- Lets warm air out through the back of an outdoor robot and keeps rain from coming in.
- Datum: x from the robot's middle, y backward from midway between the axles, z from the ground.
- Opening in the back panel: x = -46 to 46, z = 336 to 384, corners of 9 mm. The panel is nearly flat and upright there, with its outer face at y = 233.
- Bosses with 2.3 mm pilot holes for 2.9 mm tapping screws at (±53, 353), behind the panel.
- Air: 15 m³/h from a small fan, which can push only weakly.
- Comes off with a screwdriver: the opening is also the way to a pin inside.
- Rain driven level by wind; sun; -5 to 40 °C.
- Fingers should not reach through.
- 150 pieces a year.

Level rain must find no straight way in, yet the fan can spare little pressure. So the slots slope: four of them, 82 mm wide and 6 mm high, rise inward by 10 mm in every 12. Through the 10.5 mm depth they climb 8.75 mm, more than their own height, so nothing flies straight through and drops run back out.

Square to the flow the slots are 4.6 mm high, 4 x 82 x 4.6 = 1,500 mm² in all. At 15 m³/h the air leaves at about 2.8 m/s, which costs little pressure. They are also too narrow for a finger.

Sloped slots through a flange and a plug would need slides in a mould, so I print it in black PA12. The plug is 8 mm deep and 0.5 mm smaller than the opening all round, and places the grille by itself. The 118 x 60 x 2.5 mm flange covers the cut edge, but can't seal it alone: the panel falls away by up to 0.3 mm under the flange's top, and rain running down the panel would seep in there and round the plug. So I bed the flange's top and sides on a 1 mm bead of non-setting butyl sealant, outside the screws; the bottom stays open as a drain. The butyl stays soft, so the grille still comes off with a screwdriver, and needs a fresh bead when it goes back. Two 3.4 mm holes take the screws.

The model, in CadQuery:

```python
"""Vent grille. Louvres that fall outward let the warm air out and keep the rain off"""

import cadquery as cq

VENT, VENT_Y, VENT_SCREWS = (-46, 46, 336, 384), 233.05, [(x, 353) for x in (-53, 53)]  # air outlet, and way to the actuator's lower pin

x, low, high = VENT[1:]
middle = (0, VENT_Y, (low + high) / 2)

# the flange; its top and sides are bedded in butyl sealant, and its foot is left open as a drain
grille = (
    cq.Workplane("XZ", origin=middle)
    .rect(2 * (x + 13), high - low + 12)
    .extrude(-2.5)
    .edges("|Y")
    .fillet(10)
    .faces(">Y")
    .edges()
    .fillet(1.5)
)
plug = (
    cq.Workplane("XZ", origin=middle)
    .rect(2 * (x - 0.5), high - low - 1)
    .extrude(8)
    .edges("|Y")
    .fillet(9 - 0.5)
)
grille = grille.union(plug)

for z in range(low + 3, high - 15, 8):
    louvre = (
        cq.Workplane("YZ")
        .polyline([(VENT_Y + 3, z), (VENT_Y + 3, z + 6), (VENT_Y - 9, z + 16), (VENT_Y - 9, z + 10)])
        .close()
        .extrude(x - 5, both=True)
    )
    grille = grille.cut(louvre)

screws = cq.Workplane("XZ", origin=(0, VENT_Y, 0)).pushPoints(VENT_SCREWS).circle(3.4 / 2).extrude(-3)
result = grille.cut(screws)
```
